A rover's sensor head tilts between two arms that stand on the body's sides. This is the left one, and it also takes the tilt servo's reaction. Coordinates are (back, up) from the front axle; the inner face lies 102 mm from the rover's middle.

- Body wall: three M4 threads at 42, 85 and 125 back, 65 up. Countersunk screws from outside.
- Tilt axis: (-55, 250). A 15 mm steel pin is pressed in here, with a 3 x 3 x 6 key on its rear side.
- Tilt stop: a 4 x 10 dowel at (-39.4, 234.4), standing 4 mm out of the inner face.
- Outer cap over the pin: two 2.9 mm tapping screws at (-59, 263) and (-59, 237), driven from inside, with their heads below the face. The head turns 1 mm away.
- Loads: 3.1 Nm about the tilt axis; 95 N sideways at the pin if the rover falls.
- Branches brush past it. Five a year.

The sideways blow decides the section. I mill the arm from 8 mm 6061 plate and paint it. Two windows leave a front and a rear strut. At 80 mm up they are together about 42 mm wide, so 95 N x 170 mm = 16 Nm would give about 36 MPa if they shared it evenly. They don't: the pin stands 88 mm forward of the front strut, so the blow twists the arm too. If the front strut, 14 mm wide, carried everything alone, the 16 Nm would give 108 MPa in bending, and 95 N x 88 mm = 8.4 Nm about 39 MPa in shear, together about 130 MPa. 6061-T6 yields at about 275 MPa, so the windows can stay.

The outline sweeps forward from a broad foot at the three screws to a boss of 21 mm radius around the pin. The bore is reamed for the press fit. A broached keyway stops the pin from turning: 3.1 Nm at 7.5 mm is 413 N, about 115 MPa on the key's short flank.

The dowel sits in a blind hole 6 mm deep, so nothing shows outside. The cap's screws are sunk 4.5 mm into the inner face, clear of the turning head. The body screws are countersunk, and the outer edges have a 1.5 mm radius, so branches slide off.

The part in OpenSCAD (millimetres):

```openscad
// Left arm.

$fn = 96;

DOWEL_D = 4;
TUB_W = 204;
PIVOT_Y = -55;
PIVOT_Z = 250;
BOSS_R = 21;
ARM_T = 8;
ARM_FILLET = 3.5;
ARM_EDGE = 1.5;
ARM_X = TUB_W / 2;
ARM_BACK = [[172, 52], [83, 183], [-47, 269.4]];
ARM_CHIN = [-68.5, 234];
ARM_FRONT = [[-27, 199], [13, 134], [28, 52]];
LOW_WINDOW = [[132, 76], [97, 141], [50, 190], [25, 146], [35, 112], [41, 76]];
HIGH_WINDOW = [[43, 201], [9, 224], [-31, 243], [-31, 216], [-3, 187], [17, 156]];
ARM_SCREWS = [42, 85, 125];
ARM_SCREW_Z = 65;
CAP_SEAT = 4.5;
CAP_BOSSES = [[PIVOT_Y - 4, PIVOT_Z + 13], [PIVOT_Y - 4, PIVOT_Z - 13]];
TILT_BEARING = [15, 24, 5];
PIN_KEY = [3, 6];
PIN_KEY_ROOF = 8.9;
TILT_STOP = [22, -45];
TILT_STOP_IN = 6;
LEAD_IN = 0.5;
CLEAR_4 = 4.5;

EPS = 0.01;
SAG = 0.005;      // of the outline's facets
EDGE_STEPS = 12;  // facets across the rounded edge

function polar(r, angle) = r * [cos(angle), sin(angle)];
function unit(v) = v / norm(v);
function left(v) = [-v.y, v.x];

// Centre of the circle through three points.
function centre(p) =
    let (u = p[1] - p[0], v = p[2] - p[0])
    p[0] + [v.y * (u * u) - u.y * (v * v), u.x * (v * v) - v.x * (u * u)] / (2 * cross(u, v));

// Points on the shorter arc about c, from a to b.
function sweep(c, a, b) =
    norm(b - a) < 1e-6 ? [a] :
    let (
        u = a - c,
        v = b - c,
        r = norm(u),
        start = atan2(u.y, u.x),
        turn = atan2(cross(u, v), u * v),
        n = ceil(abs(turn) / (2 * acos(1 - SAG / r)))
    )
    [for (i = [0:n]) c + polar(r, start + turn * i / n)];

// Fillet between a line along u and an arc that meet at a corner:
// its centre, its end on the line and its end on the arc.
// Radii are positive for a left turn, negative for a right turn.
function blend(corner, u, c, arc_r, r) =
    r == 0 ? [corner, corner, corner] :
    let (
        q = corner + left(u) * r,
        foot = q + u * ((c - q) * u),
        reach = sqrt(pow(arc_r - r, 2) - pow(norm(foot - c), 2)),
        f = foot + u * reach * ((corner - foot) * u < 0 ? -1 : 1)
    )
    [f, f - left(u) * r, c + (f - c) * arc_r / (arc_r - r)];

// A three point arc, filleted into the lines before and after it.
function filleted_arc(p, before, after, r1, r2) =
    let (
        c = centre(p),
        arc_r = norm(p[0] - c) * sign(cross(p[1] - p[0], p[2] - p[1])),
        a = blend(p[0], unit(p[0] - before), c, arc_r, r1),
        b = blend(p[2], unit(after - p[2]), c, arc_r, r2)
    )
    concat(sweep(a[0], a[1], a[2]), sweep(c, a[2], b[2]), sweep(b[0], b[2], b[1]));

function distinct(p) =
    [for (i = [0:len(p) - 1]) if (norm(p[(i + 1) % len(p)] - p[i]) > 1e-6) p[i]];

// Moves every side of a counterclockwise polygon inwards by d.
function inset(p, d) =
    let (n = len(p))
    [for (i = [0:n - 1])
        let (
            a = left(unit(p[i] - p[(i + n - 1) % n])),
            b = left(unit(p[(i + 1) % n] - p[i]))
        )
        p[i] + d * (a + b) / (1 + a * b)];

function arm_outline() =
    let (boss = [ARM_BACK[2], [PIVOT_Y - BOSS_R, PIVOT_Z], ARM_CHIN])
    distinct(concat(
        filleted_arc(ARM_BACK, ARM_FRONT[2], ARM_CHIN, ARM_FILLET, 0),
        sweep(centre(boss), boss[0], boss[2]),
        filleted_arc(ARM_FRONT, ARM_CHIN, ARM_BACK[0], -BOSS_R, ARM_FILLET)
    ));

function window_outline(p) =
    distinct(concat(
        filleted_arc([p[0], p[1], p[2]], p[5], p[3], ARM_FILLET, ARM_FILLET),
        filleted_arc([p[3], p[4], p[5]], p[2], p[0], ARM_FILLET, ARM_FILLET)
    ));

// Inset and height of each step around the outer edge.
EDGE = [for (i = [0:EDGE_STEPS])
    let (a = 90 * i / EDGE_STEPS)
    [ARM_EDGE * (1 - cos(a)), ARM_T - ARM_EDGE + ARM_EDGE * sin(a)]];

// Skins an outline through levels of [inset, height].
module loft(outline, levels) {
    n = len(outline);
    m = len(levels);
    points = [for (l = levels) for (p = inset(outline, l[0])) [p.x, p.y, l[1]]];
    sides = [for (k = [0:m - 2]) for (i = [0:n - 1])
        let (j = (i + 1) % n, lo = k * n, hi = lo + n)
        each [[lo + i, hi + i, hi + j], [lo + i, hi + j, lo + j]]];
    polyhedron(
        points = points,
        faces = concat(
            [[for (i = [0:n - 1]) i]],
            sides,
            [[for (i = [n - 1:-1:0]) (m - 1) * n + i]]
        ),
        convexity = 10
    );
}

module window(points)
    loft(window_outline(points), concat(
        [[0, -EPS]],
        [for (e = EDGE) [-e[0], e[1]]],
        [[-ARM_EDGE, ARM_T + EPS]]
    ));

// A hole going up from z = 0, with an optional countersink at its mouth.
module drill(d, depth, sink = 0) {
    translate([0, 0, -EPS])
        cylinder(d = d, h = depth + EPS);
    if (sink > 0)
        translate([0, 0, -EPS])
            cylinder(d1 = sink + 2 * EPS, d2 = d, h = (sink - d) / 2 + EPS);
}

module arm_bores() {
    through = ARM_T + EPS;

    translate([PIVOT_Y, PIVOT_Z])
        drill(TILT_BEARING[0], through, TILT_BEARING[0] + 2 * LEAD_IN);

    translate([PIVOT_Y, PIVOT_Z] + polar(TILT_STOP[0], TILT_STOP[1]))
        drill(DOWEL_D + 0.1, TILT_STOP_IN);

    for (p = CAP_BOSSES)
        translate(p) {
            drill(3.2, through);
            drill(6, CAP_SEAT);
        }

    for (y = ARM_SCREWS)
        translate([y, ARM_SCREW_Z, ARM_T])
            mirror([0, 0, 1])
                drill(CLEAR_4, through, 9);
}

// What both arms share, lying on its inner face.
module arm_plate() {
    difference() {
        loft(arm_outline(), concat([[0, 0]], EDGE));
        window(LOW_WINDOW);
        window(HIGH_WINDOW);
        arm_bores();
    }
}

module left_arm() {
    translate([ARM_X, 0, 0])
        rotate([90, 0, 90])
            difference() {
                arm_plate();
                translate([PIVOT_Y, PIVOT_Z - PIN_KEY[0] / 2, -EPS])
                    cube([PIN_KEY_ROOF, PIN_KEY[0], ARM_T + 2 * EPS]);
            }
}

left_arm();
```
